Each front wheel's upright is held by two ball joints, one above the other, and this part ties one ball stud to the upright's steel plate. From the stud's vertical axis, the plate's inboard face is 24 mm outboard. The stud has a 10 mm plain shank above a hexagon collar of 14 mm across flats; the collar's top is 18 mm above the ball's centre. The shank and thread stand 22 mm above the collar, and the lock nut takes 11.4 mm of that. The ball passes on up to 1.5 kN vertically and 1.8 kN sideways. The joint sees road dirt and rain, and must not work loose. 600 are needed a year.

The sideways force acts at the ball, below the part, so bending decides the thickness. I take 8 mm of S355, laser-cut and welded to the upright; the nut still gets its full thread.

- **Through the stud's hole:** about 17 mm of width is left, and 1.8 kN × 22 mm gives about 215 MPa.
- **At the weld:** the part widens to 36 mm. There the sideways and vertical forces together give about 200 MPa, if they add.

Both stay below the steel's 355 MPa. The sides taper from the root to a rounded nose, which keeps about 8.5 mm of metal round the hole.

The hole is 10.02 mm, reamed after welding, so that heat cannot shift it. The plain shank then fits with almost no play.

The model, in OpenSCAD:

```openscad
// Knuckle lug. About its ball stud.

$fn = 96;

OUTER_Y = 272;
STUD_SEAT = 10.02;
UPRIGHT_T = 8;
KNUCKLE_Y = 296;

TOP_Y = KNUCKLE_Y - OUTER_Y;
TOP_X = 18;
BOTTOM_Y = -14;
BOTTOM_X = 11;
CORNER_R = 11;

eps = 0.01;

// The plate's outline: sharp corners at the top, round ones at the bottom.
module outline() {
    corner = 90 + atan((TOP_X - BOTTOM_X) / (TOP_Y - BOTTOM_Y));
    back = CORNER_R / tan(corner / 2);

    hull() {
        for (side = [-1, 1])
            translate([side * (BOTTOM_X - back), BOTTOM_Y + CORNER_R])
                circle(r = CORNER_R);
        polygon([[0, 0], [TOP_X, TOP_Y], [-TOP_X, TOP_Y]]);
    }
}

difference() {
    linear_extrude(height = UPRIGHT_T, center = true)
        outline();
    cylinder(d = STUD_SEAT, h = UPRIGHT_T + 2 * eps, center = true);
}
```
